Hand half of a quick-release wrist for a prosthesis, 300 a year. Depths in mm run from the hand's base face toward the forearm.
- Hand base: recess 30 x 1.5 deep; three M3 threads on 9 radius.
- Forearm coupling: 36 bore, mouth at 8.5, floor at 28.
- Twelve radial balls, 30° apart: nine of 4.5 at 17, three of 5.5 at 20.2. A 0.3 band over them spans 14.2 to 23.5.
- Lock sleeve inside, 28.94 diameter, sliding 3.3 along a fixed 2 mm pin at 9.5.
- Six sprung 3 mm balls at 25.2 reach out to radius 15 and must click every 15°.
- Release button opposite the guide pin: 5 mm shank at 4.5, 7 mm head, 3 mm stroke. A 2 mm pin parallel to the axis, 2.8 beside the button's axis and 17 out, retains it.
- O-ring 33 x 1.5 at 12.5; 8 mm electric socket on the axis.
- 152 N pull, 500 N push; dust.

Nearly everything here is round about one axis, and balls work against it all day. I turn it from 420 stainless, harden the end with ball holes and detents, and grind outside and bore.

The body is 35.93 mm in the 36 mm coupling, with a 29 mm bore for the sleeve. That leaves a 3.5 mm wall for the balls to travel in, through holes 0.1 mm larger than they are. A shallow bed takes the band flush. The spigot ends at 27.8, so a push lands its rim on the coupling's floor: 500 N on about 230 mm² is 2 MPa. A pull is shared by nine balls, about 17 N along the axis each.

Clicks every 15° need 24 flutes, cut 4.2 mm up the bore from the end. At the hand, a 2.9 mm web carries the screws and centres in the recess. The 47 mm flange is notched 14 mm wide, so the button's head can sink in.

CAD program (CadQuery, mm):

```python
"""Wrist spigot. z = 0 is the hand's base face and the forearm lies toward -z, so depths are negative here."""

import math
import cadquery as cq

PIN_D = 2
PRESS = 0.02  # the holes for the guide pin and the button's pin are reamed so much under size, for a press fit
PILOT = (30, 1.5)
FLANGE_D, FLANGE_T, NECK_D, NECK_END, SPIGOT_D, SPIGOT_END, SPIGOT_BORE, WEB_Z = 47, 2.5, 38, -7.5, 36, -27.8, 29, -1.5
BALLS, BALL_D, BALL_Z, LEAD_BALLS, LEAD_BALL_D = 9, 4.5, -17, 3, 5.5  # the balls that lock, and the larger ones that run ahead of them
BALL_R, SEAL_Z, SEAL_CORD = (SPIGOT_BORE + BALL_D) / 2, -12.5, 1.5
CAGE_R = 17.63
CAGE_Z = (-23.5, -14.2)
WRIST_BOLT_R = 9
SLEEVE_LAND = 0.7
SLEEVE_CONE = 30
GUIDE_Z = -9.5
RELEASE_Z = -4.5
RELEASE_D = 5
RELEASE_NOTCH, RELEASE_PIN, RELEASE_PIN_HOLE = (14, 19.2), (2.8, 17), 7.3  # width and floor of the flange's notch; x, y of the pin that keeps the button in and upright
DETENTS, FLUTE_D, FLUTE_R, FLUTE_END = 24, 2.5, 13.8, -23.6  # flutes along the spigot's bore
COAX_SEAT_D = 8


def polar(radius, angle):
    return radius * math.cos(math.radians(angle)), radius * math.sin(math.radians(angle))


def rod(d, start, end):
    way = cq.Vector(*end) - cq.Vector(*start)
    return cq.Solid.makeCylinder(d / 2, way.Length, cq.Vector(*start), way)


def turned(outline):
    """A solid of revolution about z from radius, z points."""
    return cq.Workplane("XZ").polyline(outline).close().revolve(360, (0, 0, 0), (0, 1, 0))


def wrist_bolts():
    return [polar(WRIST_BOLT_R, 120 * k) for k in range(3)]


def spigot_outline():
    r, bore, groove = SPIGOT_D / 2 - 0.035, SPIGOT_BORE / 2, SPIGOT_D / 2 - 0.82 * SEAL_CORD
    pilot, bed, (low, high) = PILOT[0] / 2 - 0.05, CAGE_R - 0.02, (CAGE_Z[0] - 0.1, CAGE_Z[1] + 0.1)
    return [(COAX_SEAT_D / 2, PILOT[1] - 0.1), (pilot - 0.3, PILOT[1] - 0.1), (pilot, PILOT[1] - 0.4), (pilot, 0), (FLANGE_D / 2, 0), (FLANGE_D / 2, 0.5 - FLANGE_T), (FLANGE_D / 2 - 0.5, -FLANGE_T), (NECK_D / 2, -FLANGE_T),
            (NECK_D / 2, NECK_END), (r, NECK_END), (r, SEAL_Z + 1), (groove, SEAL_Z + 1), (groove, SEAL_Z - 1), (r, SEAL_Z - 1), (r, high), (bed, high), (bed, low), (r, low),
            (r, SPIGOT_END + 1), (r - 0.5, SPIGOT_END), (bore + 0.7, SPIGOT_END), (bore, SPIGOT_END + 1), (bore, WEB_Z), (COAX_SEAT_D / 2, WEB_Z)]


def ball_seats():
    """Diameter, angle, and the centre's radius and z: the locking balls on the sleeve's land, then the lead balls on its cone. All stand out equally far."""
    count, cone = BALLS + LEAD_BALLS, math.radians(SLEEVE_CONE)
    r = BALL_R + (BALL_D - LEAD_BALL_D) / 2
    z = BALL_Z - SLEEVE_LAND - (LEAD_BALL_D / 2 - (r - SPIGOT_BORE / 2) * math.cos(cone)) / math.sin(cone)
    seats = [(LEAD_BALL_D, (k + 0.5) * 360 / count, r, z) if k % (count // LEAD_BALLS) == 0 else (BALL_D, (k + 0.5) * 360 / count, BALL_R, BALL_Z) for k in range(count)]
    return sorted(seats)


def ball_holes(size):
    return [rod(size(d), (*polar(10, angle), z), (*polar(20, angle), z)) for d, angle, _, z in ball_seats()]


spigot = turned(spigot_outline())
for hole in ball_holes(lambda d: d + 0.1):
    spigot = spigot.cut(hole)

bolt_holes = cq.Workplane("XY", origin=(0, 0, WEB_Z)).pushPoints(wrist_bolts()).circle(3.2 / 2).extrude(PILOT[1] - WEB_Z)
flutes = (
    cq.Workplane("XY", origin=(0, 0, SPIGOT_END))
    .polarArray(FLUTE_R, 0, 360, DETENTS)
    .circle(FLUTE_D / 2)
    .extrude(FLUTE_END - SPIGOT_END)
)
notch = (
    cq.Workplane("XY", origin=(0, RELEASE_NOTCH[1], -FLANGE_T))
    .box(RELEASE_NOTCH[0], 10, FLANGE_T, centered=(True, False, False))
    .edges("|Z")
    .fillet(3.2)
)

result = (
    spigot.cut(bolt_holes)
    .cut(flutes)
    .cut(notch)
    .cut(rod(RELEASE_D, (0, 10, RELEASE_Z), (0, FLANGE_D, RELEASE_Z)))
    .cut(rod(PIN_D - PRESS, (*RELEASE_PIN, 0), (*RELEASE_PIN, -RELEASE_PIN_HOLE)))
    .cut(rod(PIN_D - PRESS, (0, -10, GUIDE_Z), (0, -20, GUIDE_Z)))
)
```
